- Spreads the load of a console post into the front of a lifting platform's frame.
- Datum: the post's axis at the frame's upper face.
- The post is a 44.45 mm square tube. It passes down between two cross beams, each 50.8 mm wide, which touch its front and back.
- Two upright gussets stand left and right of the post and reach 117 mm from its axis.
- Two toe-rail stubs, each 25.4 mm wide and 6.35 mm thick, stand 130 mm left and right and 33 mm behind the axis.
- A deck bearer begins 51 mm behind the axis. Edge tubes begin 205 mm to each side.
- Load: 500 N in any level direction, 1,122 mm above the part, so 561 N m.
- Humid greenhouse; 300 a year.

The post's pull has to reach both cross beams, and gussets and stubs need something to stand on. One flat plate round the post does both jobs.

It is 300 × 94 mm. The length carries the stubs, whose outer edges are 143 mm from the axis. The width laps about 25 mm onto each beam and stops 4 mm before the deck bearer.

When the post is pushed forward, the long edges share the moment: 561 / 0.094 = 6.0 kN over 300 mm, or 20 N per millimetre of weld. That is light for a fillet weld. Close to the post the plate also bends, so the post is welded to both beams as well. I choose 6.35 mm plate, which welds well to the gussets.

The square opening is 44.75 mm, so the plate drops over the post with 0.3 mm to spare and can be welded all round. Laser cutting makes outline and opening together; the outer corners have a 6 mm radius.

CAD program (CadQuery, mm):

```python
"""Post foot."""

import cadquery as cq

THICK = 6.35
POST = 44.45
STUB_X = 130

opening = (
    cq.Workplane("XY")
    .rect(POST + 0.3, POST + 0.3)
    .extrude(THICK)
    .edges("|Z")
    .fillet(3)
)

foot = (
    cq.Workplane("XY")
    .rect(2 * (STUB_X + 20), 2 * 47)
    .extrude(THICK)
    .edges("|Z")
    .fillet(6)
    .cut(opening)
)

result = foot
```
